Design the left half of the cover round a robot's neck. It turns with the neck; an aluminium post inside carries all load. Distances are in mm from the vertical turning axis, heights from the floor.

- Collar: the neck passes through a round opening 81.6 across at height 838.
- Head: nods 21° each way about a cross axis 26 ahead, at height 933. Its rear opening keeps 42.2 from that axis' midpoint. The gap must stay even and too small for a finger.
- As the head nods, its chin closes toward the neck's front, where no finger may be trapped.
- Two steel arms, 18 wide, their outer faces 20 from the middle, and a cable pass forward from the cross axis into the head. At mid-nod the arms rise 20° toward the front.
- Post: 16 thick, with two holes 3.2 across, 13 ahead and 13 behind the axis, at height 848.
- The right half mirrors the outline; screws come from its side.
- 1,000 a year.

The moving head decides the form. Round the cross axis the neck becomes a ball of 41 mm radius, so the gap to the head's opening stays 1.2 mm at every angle. Below it the throat is cut back to 18.5 mm ahead of the turning axis, and down to height 853, which leaves about 26 mm under the chin at the full 21°. A finger needs 25 mm: a throat 31 mm ahead of the axis would leave only about 14 mm when the face is upright, 11 mm too little, and a finger laid under the chin would be caught as the head nods. The throat is nearly flat from side to side, to leave the most room behind it.

Its wall still takes room from what stands inside. The post's designer is asked to set the post's front edge back 7 mm between heights 870 and 897, and to swing the servo that nods the head 19° rearward about the cross axis, since its pinion would otherwise come through the wall. The cable beside them moves back 11 mm. So far back, the servo's opening in the post and its two lower screws would break out of the post's rear edge; the designer is asked to bring that edge back too, by up to 17 mm, which leaves about 1 mm to the neck's rear wall.

The collar's rim rises to height 871 beside the neck. When the neck turns 60°, the cut would sink up to 12 mm below that rim and open a gap about 9 mm wide, which would nip a fingertip as the neck turns back. The collar's designer is asked to bring the rim down there by up to 12 mm, so that it stays below the cut at every turn.

The lower part is a tube 80 mm across that bends forward by 30° to reach the ball. Split down the middle, each half draws sideways from a simple mould: ABS, 2.5 mm thick.

The ball's front has a window, hidden inside the head. It reaches 22 mm from the middle, 2 mm past the arms, and opens 39° each way: the 21° of travel, half the arms' width and some room. Its edges lean 3.5°, so that the mould's halves can shut on each other there.

Two bosses end on the post's face, and a third meets the other half at the top. All are cored for thread-forming screws from the right.

CAD program (FreeCAD, mm):

```python
"""Neck left. x is to the robot's left, y to its rear, z up from the floor; the turning axis stands at x = 0, y = 93.5."""

import math
import FreeCAD as App
import Part
from FreeCAD import Vector

THIN_WALL = 2.5  # wall thickness
PIN_DRAFT = 0.75
PILOT_DRAFT = 0.55
SHUT_OFF = 3.5  # the least lean of an edge or a step at which a mould's halves slide shut
SEAM = 0.8  # the neck's halves leave half of this between them
PAN_Y = 93.5
NECK_R = 40
NECK_LOW = 838
NECK_BEND_Z, NECK_BEND_R, NECK_LEAN, NECK_REACH = 872, 60, 30, 36  # the neck leans forward behind the head and ends in a ball
BALL_R, THROAT_Y, THROAT_R, THROAT_Z = 41, 75, 150, 883  # the throat keeps a finger's 25 mm off the chin, and is nearly flat across, to leave room behind it
TILT_Y = PAN_Y - NECK_BEND_R * (1 - math.cos(math.radians(NECK_LEAN))) - NECK_REACH * math.sin(math.radians(NECK_LEAN))
TILT_Z = NECK_BEND_Z + NECK_BEND_R * math.sin(math.radians(NECK_LEAN)) + NECK_REACH * math.cos(math.radians(NECK_LEAN))
FACE_TILT = 20
BALL_WINDOW_W, BALL_WINDOW_HALF = 44, 39  # its width, and the degrees above and below the screen's normal; it stays inside the head
BOSS_D, PILOT_D = 6.5, 2.35  # for thread-forming screws of 2.9
POST_T = 16  # the neck's post
NECK_SCREWS = [(PAN_Y - 13, 848), (PAN_Y + 13, 848)]
BALL_SCREW = (TILT_Y + 12, TILT_Z + 24)

X, Z = Vector(1, 0, 0), Vector(0, 0, 1)


def neck_body(radius, low):
    """The neck: upright, bent forward, cut back at the throat, and closed by a ball about the tilt axis."""
    inset, turn = NECK_R - radius, Vector(0, PAN_Y - NECK_BEND_R, NECK_BEND_Z)
    lean = App.Rotation(X, NECK_LEAN)
    disc = Part.Face(Part.Wire(Part.makeCircle(radius, Vector(0, PAN_Y, NECK_BEND_Z), Z)))
    disc.rotate(Vector(0, PAN_Y, NECK_BEND_Z), Z, 180)  # keeps the seam of the round faces on the right
    upright = disc.extrude(Vector(0, 0, low - NECK_BEND_Z))
    bend = disc.revolve(turn, X, NECK_LEAN)
    leaning = disc.rotated(turn, X, NECK_LEAN).extrude(lean.multVec(Z) * NECK_REACH)
    tube = upright.multiFuse([bend, leaning])
    middle, r, knee = THROAT_Y + THROAT_R, THROAT_R - inset, THROAT_Z - 0.3 * inset
    profile = [(0, 800), (r + 25, 800), (r + 25, knee - 35), (r, knee), (r, 1000), (0, 1000), (0, 800)]
    outline = Part.makePolygon([Vector(0, middle + a, z) for a, z in profile])
    throat = Part.Face(outline).revolve(Vector(0, middle, 0), Z, 360)
    ball = Part.makeSphere(BALL_R - inset)
    ball.Placement = App.Placement(Vector(0, TILT_Y, TILT_Z), lean * App.Rotation(Z, 90))
    return tube.common(throat).fuse(ball)


def cone(at, way, d, length, draft=PIN_DRAFT):
    """A drafted pin, d across at its tip, growing along way."""
    return Part.makeCone(d / 2, d / 2 + length * math.tan(math.radians(draft)), length, at, way)


def pilot(mouth, way, depth):
    """A cored hole for a thread-forming screw, narrowing from its mouth."""
    return Part.makeCone(PILOT_D / 2, PILOT_D / 2 - depth * math.tan(math.radians(PILOT_DRAFT)), depth, mouth, way)


def stand_on_wall(shape, posts, body):
    """Adds the posts, as far as they lie inside the body."""
    return shape.multiFuse([solid for post in posts for solid in post.common(body).Solids])


NECK_SPOTS = [(*at, POST_T / 2) for at in NECK_SCREWS] + [(*BALL_SCREW, 0)]  # y, z, and how far from the middle each boss ends


def ball_window():
    """The opening in the ball's front, inside the head, through which fork and harness pass; it widens toward the seam."""
    reach = 1.5 * NECK_R
    half = math.radians(BALL_WINDOW_HALF)

    def outline(x, grow):
        # x across, y up the face, z out of it
        low, high = -grow / math.sin(half), reach + grow
        side = (high - low) * math.tan(half)
        return Part.makePolygon([Vector(x, 0, low), Vector(x, side, high), Vector(x, -side, high), Vector(x, 0, low)])

    widening = BALL_WINDOW_W / 2 * math.tan(math.radians(SHUT_OFF))
    window = Part.makeLoft([outline(0, widening), outline(BALL_WINDOW_W / 2, 0)], True, True)
    window.Placement = App.Placement(Vector(0, TILT_Y, TILT_Z), App.Rotation(X, 90 - FACE_TILT))
    return window


neck = neck_body(NECK_R, NECK_LOW).cut(neck_body(NECK_R - THIN_WALL, NECK_LOW - 1))
neck = neck.common(Part.makeBox(100, 200, 200, Vector(SEAM / 4, 0, 800)))
neck = neck.cut(ball_window())
neck = stand_on_wall(neck, [cone(Vector(x, y, z), X, BOSS_D, 45) for y, z, x in NECK_SPOTS], neck_body(NECK_R - THIN_WALL / 2, NECK_LOW))
for y, z, x in NECK_SPOTS:
    neck = neck.cut(pilot(Vector(x - 0.1, y, z), X, 26))

result = neck.removeSplitter()
Part.show(result)
```
